Needed: 30,000 a year of a part that holds three pieces of a construction-kit deck in a row. Three of them work side by side in each joint.

- Along the hole, from the seam between the first and second piece, the pieces lie at -7.9 to -0.1, 0.1 to 7.9 and 8.1 to 15.9 mm.
- Every hole is 4.9 mm, with a recess 6.2 mm across and 0.8 mm deep at each mouth.
- Nothing may stand out beyond the outer pieces.
- The joint must not rattle. It goes together and comes apart by hand, many times.
- A hand pressing on the deck puts 178 N mm of bending on each of these parts for a moment, in any direction across its length.
- Dry indoor use, no lubricant.

Going in and out by hand many times calls for something that springs, so this is a hollow snap pin in acetal, 23.8 mm long with a 4.7 mm shank. Each end is split by a 1.3 mm slot and has lips 5.2 mm across. A 30 degree nose leads in, and the 50 degree back is a ramp, so the pin pulls out again.

A collar 5.9 mm across and 1.6 mm long lies in the recesses at the first seam and sets the depth.

Against rattle, four small ribs on each split end and two pads in the middle piece measure 5.0 mm across, 0.1 mm tight. A further slot lets the pads spring. It stops short of both seams, where the tube stays whole. Across this slot the section modulus is about 5 mm³, so 178 N mm gives some 35 MPa, about half of yield.

The pin is injection moulded, parted along its axis with a core from each end. A flat 0.5 mm deep on the collar keeps the gate's stub out of the recess.

The part in CadQuery (millimetres):

```python
"""Long pin."""

import math
import cadquery as cq

PITCH = 8
THICK = 7.8  # of a beam, along its holes
HOLE_D = 4.9
RECESS_DEPTH = 0.8
SHANK_D = 4.7  # pins and axles run in a hole with 0.2 of play
END_GAP = PITCH - THICK  # an element is this much shorter than its pitches
PIN_BORE = 3.1
PIN_BORE_ROOT = 2.8  # under the collar
COLLAR_D = 5.9
COLLAR_L = 1.6
GATE_SINK = 0.5  # a flat on the collar keeps the gate's stub clear of the recess
LIP_OVER = 5.2  # across both lips; each half closes by 0.15 to pass a hole
LIP_CREST = 0.1
LIP_NOSE = 30  # degrees: the lead-in
LIP_BACK = 50  # degrees: a ramp and no ledge, so that a hand pulls the pin out again
SLOT_W = 1.3
SLOT_L = 6.4
RIB_D = 0.8  # friction ribs stand on the springy halves and take out the rattle
RIB_L = 2
RIB_RAMP = 1
RIB_OVER = 5  # 0.1 tight at the waist of a hole, where they lie
RIB_ANGLE = 65  # from the lip: so near the slot, the ribs leave the lip standing out
BAND_L = 3  # of the long pin's two friction pads
BAND_W = 2.6
BAND_RAMP = 15  # degrees
BAND_SLOT_L = 6  # lets the pads spring, and leaves the tube whole at both seams


def pin_lip():
    """The lip of one springy half, with its tip at x = 0: the shank's own circle moved out along y, so that it passes the hole when the half closes.
    Its back ramp lies on the edge of the hole."""
    top, rise, catch = SHANK_D / 2, (LIP_OVER - SHANK_D) / 2, (LIP_OVER - HOLE_D) / 2
    back_slope, nose_slope = math.tan(math.radians(LIP_BACK)), math.tan(math.radians(LIP_NOSE))
    back = catch / back_slope - RECESS_DEPTH
    nose, foot = back + LIP_CREST, top - rise - LIP_CREST
    heel = back - (top - foot) / back_slope
    return (
        cq.Workplane("XZ", origin=(0, rise, 0))
        .polyline([(heel, 0), (0, 0), (0, top + nose * nose_slope), (nose, top), (back, top), (heel, foot)])
        .close()
        .revolve(360, (0, 0, 0), (1, 0, 0))
    )


def friction_ribs():
    """Four ribs about a shank along x, two on each springy half, with a ramp at both ends."""
    end = RIB_L / 2 + RIB_RAMP
    return (
        cq.Workplane("XY")
        .polyline([(-end, 0), (end, 0), (end, RIB_D / 4), (RIB_L / 2, RIB_D / 2), (-RIB_L / 2, RIB_D / 2), (-end, RIB_D / 4)])
        .close()
        .revolve(360, (0, 0, 0), (1, 0, 0))
        .translate((0, (RIB_OVER - RIB_D) / 2, 0))
        .rotate((0, 0, 0), (1, 0, 0), RIB_ANGLE)
        .mirror("XY", union=True)
        .mirror("XZ", union=True)
    )


def friction_band():
    """Two pads that face each other along y, about a shank along x."""
    crest = BAND_L / 2 - (RIB_OVER - SHANK_D) / 2 / math.tan(math.radians(BAND_RAMP))
    return (
        cq.Workplane("XY")
        .polyline([(-BAND_L / 2, 0), (BAND_L / 2, 0), (BAND_L / 2, SHANK_D / 2), (crest, RIB_OVER / 2),
                   (-crest, RIB_OVER / 2), (-BAND_L / 2, SHANK_D / 2)])
        .close()
        .revolve(360, (0, 0, 0), (1, 0, 0))
        .intersect(cq.Workplane("XY").box(BAND_L, PITCH, BAND_W))
    )


def pin_leg(pitches, ribs):
    """One end of a snap pin along +x: half a collar, a hollow shank, and a lip on each of two springy halves.
    A leg of two pitches has a slotted friction band for the beam that it passes."""
    tip = pitches * PITCH - END_GAP / 2
    lip = pin_lip().translate((tip, 0, 0))
    leg = (
        cq.Workplane("XY")
        .polyline([(0, 0), (tip, 0), (tip, SHANK_D / 2 - END_GAP), (tip - END_GAP, SHANK_D / 2), (COLLAR_L / 2, SHANK_D / 2),
                   (COLLAR_L / 2, COLLAR_D / 2), (0, COLLAR_D / 2)])
        .close()
        .revolve(360, (0, 0, 0), (1, 0, 0))
        .union(lip)
        .union(lip.rotate((0, 0, 0), (1, 0, 0), 180))
    )
    if ribs:
        leg = leg.union(friction_ribs().translate((tip - THICK / 2, 0, 0)))
    if pitches > 1:
        leg = leg.union(friction_band().translate((PITCH / 2, 0, 0)))
    bore = (
        cq.Workplane("XY")
        .polyline([(0, 0), (tip, 0), (tip, PIN_BORE / 2), (0, PIN_BORE_ROOT / 2)])
        .close()
        .revolve(360, (0, 0, 0), (1, 0, 0))
    )
    slot = cq.Workplane("XY").center(tip, 0).slot2D(2 * SLOT_L, SLOT_W).extrude(PITCH / 2, both=True)
    leg = leg.cut(bore).cut(slot)
    if pitches > 1:
        band_slot = cq.Workplane("XY").center(PITCH / 2, 0).slot2D(BAND_SLOT_L, SLOT_W).extrude(PITCH / 2, both=True)
        leg = leg.cut(band_slot)
    return leg


left = 1
right = 2
ribs = True

legs = pin_leg(left, ribs), pin_leg(right, ribs)
gate_flat = cq.Workplane("XY").box(COLLAR_L, 2 * GATE_SINK, COLLAR_D).translate((0, COLLAR_D / 2, 0))
pin = legs[0].rotate((0, 0, 0), (0, 0, 1), 180).union(legs[1]).cut(gate_flat)

result = pin
```
